- Keeps the outer ring of a motor's front bearing against its shoulder, under 200 N of shaft thrust either way. Datum: the bearing's inner face and the shaft's axis.
- Bearing 6205: 52 mm outside. Only the outer ring may be touched; its seals and inner ring must stay free.
- Endshield: the bearing stands 0.3 mm proud of a hub of 62 mm diameter. Two bosses level with the hub have M5 threads, opposite each other on a 100 mm circle.
- Shaft: a turning collar of 31 mm passes through. The part goes on the shaft before the bearing does.
- Room: the winding turns 9.5 mm behind the datum, out to 37 mm radius. The endshield's wall is at 64.5 mm radius.
- No hose reaches it, but condensate does.
- Quantity: 3,000 a year.

The bearing stands 0.3 mm above the bosses, so a flat plate can act as a spring: its two screws pull the ears down, and its middle nips the outer ring. The force is estimated at 700 N, to be tested, against a thrust of 200 N.

- **Thickness, 4 mm:** stiffness goes with its cube. At 3 mm the nip would be 700 × (3/4)³ = 295 N, with little to spare.
- **Bore, 45 mm:** it covers 3.5 mm of the bearing's rim and clears the collar by 7 mm all round.
- **Body, 68 mm across:** the weakest section runs across the bore, 23 mm wide in all. It bends with 350 N × 34.6 mm / 61 mm³ = 198 MPa, below the 235 MPa at which S235 yields.
- **Ears:** 9 mm radius round 5.5 mm holes, and joined to the body by 9 mm fillets, as the bending passes there.

A flat outline without threads needs only laser cutting. Tumbling takes off the burrs, and zinc protects the mild steel from condensate.

The part in build123d (millimetres):

```python
"""Lock plate."""

from build123d import *

FRONT_HUB_D = 62
CIRCLIP_ROOM = 45
LOCK_CIRCLE = 100
LOCK_T = 4
LOCK_EAR_R = 9
LOCK_HOLE = 5.5


def lock_plate_outline():
    with BuildSketch() as outline:
        Circle(FRONT_HUB_D / 2 + 3)
        SlotCenterToCenter(LOCK_CIRCLE, 2 * LOCK_EAR_R)
        fillet(outline.vertices().filter_by(lambda v: abs(v.X) < LOCK_CIRCLE / 2 - 1), LOCK_EAR_R)
    return outline.sketch


with BuildPart() as plate:
    with BuildSketch():
        add(lock_plate_outline())
        Circle(CIRCLIP_ROOM / 2, mode=Mode.SUBTRACT)
        with PolarLocations(LOCK_CIRCLE / 2, 2):
            Circle(LOCK_HOLE / 2, mode=Mode.SUBTRACT)
    extrude(amount=-LOCK_T)

result = plate.part
```
